- Sits round each bolt of a blower's inlet cover and stops the cover at a set distance from the casing.
- The foam seal between the two is 3 mm thick and should be squeezed by about a third. It is a ring from 325 to 364 mm in diameter and must stay unbroken past the bolts.
- Bolts: M6 on a 344 mm circle, each tightened to about 9 kN.
- Faces on either side: mild steel sheet, each with an 8 mm hole round the bolt. The cover's hole may sit 1 mm off centre.
- Damp indoor air. The joint is opened for service.
- Eight per fan, 3,200 a year.

Squeezing 3 mm foam by a third leaves 2 mm, so the part is a flat ring of 2 mm sheet, a stock thickness.

The outside diameter follows from bolt force. The ring bears only outside the 8 mm holes in its neighbours. At 12 mm that is π/4 × (12² − 8²) = 63 mm², and 9 kN gives 143 MPa, safe for mild steel at 235 MPa. At 10 mm the area falls to 28 mm² and the pressure rises to 318 MPa, which would crush the faces. Going larger would eat into the foam, which has only 3.5 mm left on its inner side.

A 7 mm bore passes the M6 bolt freely. The rings are laser cut from S235, tumbled to take off the burr that would hold the faces apart, and zinc plated against damp.

The model, in OpenSCAD:

```openscad
// Spacer.

$fn = 96;

sheet = 2;
bolt_hole_d = 7;
spacer_d = 12;
spacer_t = sheet;  // the cover is bolted hard onto spacers, which set the squeeze of its gasket
outside = spacer_d;
bore = bolt_hole_d;
thickness = spacer_t;

linear_extrude(height = thickness)
    difference() {
        circle(d = outside);
        circle(d = bore);
    }
```
